The tip that touches the part on a placement machine must pick LED packages as small as 3.0 x 1.4 mm by suction of 0.6 bar, and parts of up to 1 g. It screws by hand into the M5 thread of a spindle nose 14 mm across, whose lower face lies 15 mm above the picked part and has a recess 7.5 mm wide and 0.8 deep for a 5 x 1 O-ring; inside, another stud ends 9.5 mm above that face. It lands with about 3 N on every cycle, near neighbouring parts, and 1,800 are needed a year.

The bore must be covered by a part 1.4 mm wide, so it is 1 mm, with 0.2 mm to spare on each side. At 0.6 bar that holds 0.785 mm² x 0.06 = 0.047 N, nearly five times the weight of 1 g. Only the lowest 8 mm are that fine. Above, the bore widens to 2 mm, which eases the air flow and the drilling; it is drilled from both ends.

The nose is 2.6 mm across for the first 5 mm, to come down between parts, and then tapers out to 5 mm. A flange of 10 mm gives fingers a grip and closes the O-ring's recess. Above it a short relief lets the M5 thread run out. The thread ends 6.8 mm above the flange, clear of the other stud.

Every feature is round, so the tip is turned. Stainless 420 can be hardened afterwards, against wear from millions of landings.

The model, in CadQuery:

```python
"""Nozzle tip."""

import cadquery as cq

TIP_LONG, TIP_STUD, TIP_BORES = 15, 6.8, (1, 2)


def turned(*profile):
    """Revolves (radius, z) about z."""
    return cq.Workplane("XZ").polyline(profile).close().revolve(360, (0, 0, 0), (0, 1, 0))


def make_nozzle_tip():
    """A 3014 package, 1.4 wide, covers its bore; M5 into the spindle's nose."""
    top, (fine, wide) = TIP_LONG + TIP_STUD, (d / 2 for d in TIP_BORES)
    return turned(
        (wide, 8.2),
        (fine, 8),
        (fine, 0),
        (1.3, 0),
        (1.3, 5),
        (2.5, 9),
        (2.5, TIP_LONG - 3),
        (5, TIP_LONG - 3),
        (5, TIP_LONG),
        (1.9, TIP_LONG),
        (1.9, TIP_LONG + 1.6),
        (2.5, TIP_LONG + 1.6),
        (2.5, top - 0.5),
        (2, top),
        (wide, top),
    )


result = make_nozzle_tip()
```
